Design the load-carrying body of a carriage that straddles a 12 x 8 mm rail. Datum: rail foot and mid-plane.

- Table on top: face 13 up and 27 wide, four M3 screws on 20 x 20 entering 3.5 mm, side shoulder 4 mm high against one flank.
- Balls: 2.381 mm, loaded rows 6.2 out and 5.5 up, pressing at 45° above and below centre. They return, unloaded, 10.2 out at the same height. Each loop has 32 balls and end turns of 2 mm mean radius.
- End caps, both ends: M1.6 screws 7 out and 10.7 up, entering 3 mm; pegs 1.68 in diameter and 1.2 long, a press fit, 10.5 out and 10 up.
- Underside at least 2.5 above the bed.
- Load at the table: 5,000 N down (272 N a ball on average), 2,000 N up or 1,000 N sideways.

Volume is 50,000 a year.

The raceways must be hard and the threads tough, so I choose 20MnCr5, case-hardened at the raceways, with the threads kept soft. One section all along lets me part blocks off a drawn profile, then drill, tap and grind them.

Length follows from the loop: 2 × 32.4 mm plus two turns makes 77.4 mm, for 76.2 mm of balls. Thirty-three wouldn't fit.

The loads spread the legs. At 5,000 N down the 4.3 mm bridge sees about 144 MPa, bending and pull together.

Each raceway is two offset arcs of 1.26 mm radius, eased by up to 0.015 mm over the last 3 mm so that balls load gradually. The return bores are 2.6 mm wide with chamfered mouths. Table holes stop 8.0 mm up, 1.2 mm above those bores.

The top is sunk 0.3 mm between two lands, and each flank has a raised strip 4.7 mm high, so little is ground. Peg holes are 1.6 mm, 0.08 tight.

The model, in CadQuery:

```python
"""Block."""

from math import cos, radians, sin, sqrt
import cadquery as cq

BALL_D = 2.381  # 3/32 inch
TRACK_X, TRACK_Z = 6.2, 5.5  # centre of the loaded balls
RACE_R, CONTACT, PLAY = 0.53 * BALL_D, 45, 0.001  # Gothic arch; the play of each flank is set by the grade of the balls
CROWN, CROWN_L = 0.015, 3  # the block's raceways are eased at both ends, so that a ball takes its load gradually
TURN_R, PASSAGE_D = 2, 2.6  # turns and return bores
RETURN_X = TRACK_X + 2 * TURN_R
BLOCK_L, BLOCK_W, BLOCK_TOP, BLOCK_FOOT = 32.4, 27, 13, 3
TOP_CHAMFER, FOOT_CHAMFER = 0.3, 0.8
STRIP_W, STRIP_DEPTH = 13, 0.3  # sunk between the ground lands
FLANK_Z, RUNOUT_W, RUNOUT_DEPTH, SKIRT_W = 7.7, 0.6, 0.3, 26.8  # a groove under each reference strip
THROAT_W, THROAT_Z, THROAT_R = 12.5, 8.4, 0.5  # room for the rail
TABLE_PITCH = 20
TABLE_THREAD = 3
TABLE_CSK = 3.4
TABLE_DEPTH, TABLE_CORE, TABLE_DRILLED = 4.25, 2.5, 5  # 3.5 of full thread, then the tap's lead
DOT_AT, DOT_D, DOT_DEPTH = (-10, -4), 2, 0.3
MOUTH, RELIEF_X = 0.15, 7.6  # lead-in of bores and raceways, and the run-out between the arcs
SCREW_X = 7
SCREW_Z = 10.7
SCREW_D = 1.6
SCREW_DEPTH = 4.5
SCREW_CORE = 1.25
SCREW_DRILLED = 5.5
PEG_X, PEG_Z, PEG_HOLE, PEG_DRILLED, END_CSK = 10.5, 10, 1.6, 1.8, 1.9
SIDES = (-1, 1)
ARCH = RACE_R - BALL_D / 2 - PLAY
ARCH_X, ARCH_Z = ARCH * cos(radians(CONTACT)), ARCH * sin(radians(CONTACT))


def pair(x, z):
    """A place and its mirror image across the rail."""
    return [(side * x, z) for side in SIDES]


def end_faces(length):
    """Both ends of a piece that lies along y."""
    return [
        cq.Workplane(cq.Plane(origin=(0, side * length / 2, 0), xDir=(-side, 0, 0), normal=(0, side, 0)))
        for side in SIDES
    ]


def raceway(work, side, ease=0):
    """The Gothic arch on one side of the rail, drawn on the given workplane."""
    radius = RACE_R + ease
    x = side * (TRACK_X - ARCH_X)
    half = sqrt(radius**2 - ARCH_Z**2)
    rise = radius - ARCH_Z
    return (
        work.moveTo(x - half, TRACK_Z)
        .threePointArc((x, TRACK_Z + rise), (x + half, TRACK_Z))
        .threePointArc((x, TRACK_Z - rise), (x - half, TRACK_Z))
        .close()
    )


# half of the outline, from the sunk strip down to the foot
outline = [
    (STRIP_W / 2, BLOCK_TOP - STRIP_DEPTH),
    (STRIP_W / 2, BLOCK_TOP),
    (BLOCK_W / 2 - TOP_CHAMFER, BLOCK_TOP),
    (BLOCK_W / 2, BLOCK_TOP - TOP_CHAMFER),
    (BLOCK_W / 2, FLANK_Z + RUNOUT_W / 2),
    (BLOCK_W / 2 - RUNOUT_DEPTH, FLANK_Z + RUNOUT_W / 2),
    (BLOCK_W / 2 - RUNOUT_DEPTH, FLANK_Z - RUNOUT_W / 2),
    (SKIRT_W / 2, FLANK_Z - RUNOUT_W / 2),
    (SKIRT_W / 2, BLOCK_FOOT + FOOT_CHAMFER),
    (SKIRT_W / 2 - FOOT_CHAMFER, BLOCK_FOOT),
]
throat = cq.Workplane().box(THROAT_W, BLOCK_L, 2 * THROAT_Z).edges("|Y").fillet(THROAT_R)
relief = cq.Workplane().box(2 * RELIEF_X, BLOCK_L, RUNOUT_W).translate((0, 0, TRACK_Z))

block = (
    cq.Workplane("XZ", origin=(0, BLOCK_L / 2, 0))
    .polyline(outline + [(-x, z) for x, z in reversed(outline)])
    .close()
    .extrude(BLOCK_L)
    .cut(throat)
)
for side in SIDES:
    block = block.cut(raceway(cq.Workplane("XZ", origin=(0, BLOCK_L / 2, 0)), side).extrude(BLOCK_L))
block = block.cut(relief)

for side in SIDES:  # the raceways' eased ends
    for end in end_faces(BLOCK_L):
        mouth = raceway(end, side, CROWN)
        block = block.cut(raceway(mouth.workplane(offset=-CROWN_L), side).loft(ruled=True))

block = (
    block.copyWorkplane(cq.Workplane("XY", origin=(0, 0, BLOCK_TOP)))
    .rarray(TABLE_PITCH, TABLE_PITCH, 2, 2)
    .cskHole(TABLE_THREAD, TABLE_CSK, 90, TABLE_DEPTH)
    .rarray(TABLE_PITCH, TABLE_PITCH, 2, 2)
    .hole(TABLE_CORE, TABLE_DRILLED)
    .pushPoints([DOT_AT])
    .hole(DOT_D, DOT_DEPTH)
)

for end in end_faces(BLOCK_L):
    block = (
        block.copyWorkplane(end)
        .pushPoints(pair(RETURN_X, TRACK_Z))
        .cskHole(PASSAGE_D, PASSAGE_D + 2 * MOUTH, 90, BLOCK_L)
        .pushPoints(pair(TRACK_X, TRACK_Z))
        .cskHole(BALL_D / 2, PASSAGE_D + 2 * MOUTH, 90, BALL_D / 2)
        .pushPoints(pair(SCREW_X, SCREW_Z))
        .cskHole(SCREW_D, END_CSK, 90, SCREW_DEPTH)
        .pushPoints(pair(SCREW_X, SCREW_Z))
        .hole(SCREW_CORE, SCREW_DRILLED)
        .pushPoints(pair(PEG_X, PEG_Z))
        .cskHole(PEG_HOLE, END_CSK, 90, PEG_DRILLED)
    )

result = block
```
